The hollow post of a display robot is open at its front and left and needs a removable cover over its boards and cables. Heights count from the underside of the base's top cover, widths from the post's centreline. The post is 56 mm deep and, with its cover on, 72 mm wide, and its top is at 1,551.5 mm. At its rear left edge a flange 22 mm deep, its outer face 34.5 mm left, carries six M3 nuts 13 mm from the rear face, the first at 58 mm and the others every 285 mm. A glass pane enters from the front with its left face 22.6 mm right; from 303 mm upward a fragile display layer brings that face to 19.8 mm. Nothing may touch the glass. Visitors will lean on the cover; 200 a year.

An angle closes both open sides with one bend. It is laser cut from 3.04 mm DC01 and powder coated to match the post.

The side leaf is 56 mm deep and lies on the post's flange. At 34.5 mm the flange leaves room for only 1.5 mm of sheet, so the post's designer is asked to move it in by 1.5 mm, to 33 mm left. The sheet's thickness then brings the outside to 36 mm, so post and cover together are 72 mm wide. The front leaf runs towards the glass and stops 2.5 mm short of it. Above 301 mm it is cut back by another 2.8 mm, which keeps the same 2.5 mm from the display layer.

The sheet is this thick because visitors lean on the front leaf, whose edge beside the glass is free. In 1.52 mm sheet, 200 N there, midway between two screws, would twist the angle by about 4 degrees. That would push the leaf in by 3 mm at the nearest boards, which would stand only 2.5 mm behind it. Sheet of 3.04 mm twists an eighth as much. The thicker leaf stands 1 mm in front of the boards, and the twist takes 0.4 mm of that, so 0.6 mm is left. The post's flange gives a little too, so 200 N at the same place on the first cover must show that the leaf stays clear of the boards. 
The bend's outside radius is 6 mm. The designers of the cap on the cover's top and of the foam seal round its lower end are asked to round that corner to 6 mm and 5 mm. With their present smaller radii the cap would overhang there by 1.3 mm, and the seal would leave a gap of 0.7 mm.

The lower end reaches 10 mm below the top cover's underside, so no gap shows there, and the whole cover is 1,561.5 mm long. Six 4 mm holes take M3 screws, 8 mm long, from the left. All the fixings are on that side, away from the picture. The left half of the base's top cover has to come off first, because its cut-out leaves the lower end only 2.5 mm of room. The post cover is then drawn off to the left. It must not be lifted while it is still in place: after 2 mm the wider part of the front leaf would strike the display layer's lower edge.

The part in CadQuery (millimetres):

```python
"""Post cover. z = 0 is its lower end, 10 mm below the underside of the base's top cover; x = 0 is the post's centreline, +y is forward, and the post's rear face lies at y = -379. The height constants count from the floor."""

import cadquery as cq

T_COVER = 1.52
T_POST = 1.9
T_FRAME = 3.04
TOP_Z = 385
LID_Z = TOP_Z - T_FRAME
HEIGHT, POST_W, POST_D, POST_REAR = 1935, 72, 56, -379
POST_FRONT = POST_REAR + POST_D
POST_TOP = HEIGHT - T_COVER
TOP_PLAY = 2.5
POST_COVER_Z = LID_Z - 10
GLASS_T = 8
FOAM_SQUEEZED = 3.5
JAW = GLASS_T + 2 * FOAM_SQUEEZED
JAW_X1 = POST_W / 2 - T_POST
GLASS_X = JAW_X1 - JAW / 2
FILM_T, OLED_T, SHEET_T = 0.3, 1.4, 1.1
OLED_Z = 1307
SHEET_H = 1244
FILM_X = GLASS_X - GLASS_T / 2 - FILM_T
OLED_X = FILM_X - OLED_T
SHEET_X = OLED_X - SHEET_T
COVER_SCREW_Y, COVER_SCREW_ZS = -366, [440 + 285 * k for k in range(6)]

left, step = -POST_W / 2, OLED_Z - SHEET_H / 2 - 2 - POST_COVER_Z
right = GLASS_X - GLASS_T / 2 - TOP_PLAY
length = POST_TOP - POST_COVER_Z

# in the frame's gauge: leaned on, a leaf of T_COVER would twist onto the boards
cover = (
    cq.Workplane("XY")
    .polyline([
        (right, POST_FRONT),
        (left, POST_FRONT),
        (left, POST_REAR),
        (left + T_FRAME, POST_REAR),
        (left + T_FRAME, POST_FRONT - T_FRAME),
        (right, POST_FRONT - T_FRAME),
    ])
    .close()
    .extrude(length)
)
# the bend: inside radius of one thickness
cover = cover.edges(cq.selectors.NearestToPointSelector((left, POST_FRONT, length / 2))).fillet(2 * T_FRAME)
cover = cover.edges(
    cq.selectors.NearestToPointSelector((left + T_FRAME, POST_FRONT - T_FRAME, length / 2))
).fillet(T_FRAME)

# room for the panel
cover = cover.cut(
    cq.Workplane("XY", origin=(SHEET_X - TOP_PLAY, POST_FRONT, step))
    .box(10, 10, HEIGHT, centered=(False, True, False))
)

screw_holes = (
    cq.Workplane("YZ")
    .pushPoints([(COVER_SCREW_Y, z - POST_COVER_Z) for z in COVER_SCREW_ZS])
    .circle(4 / 2)
    .extrude(-POST_W)
)

result = cover.cut(screw_holes)
```
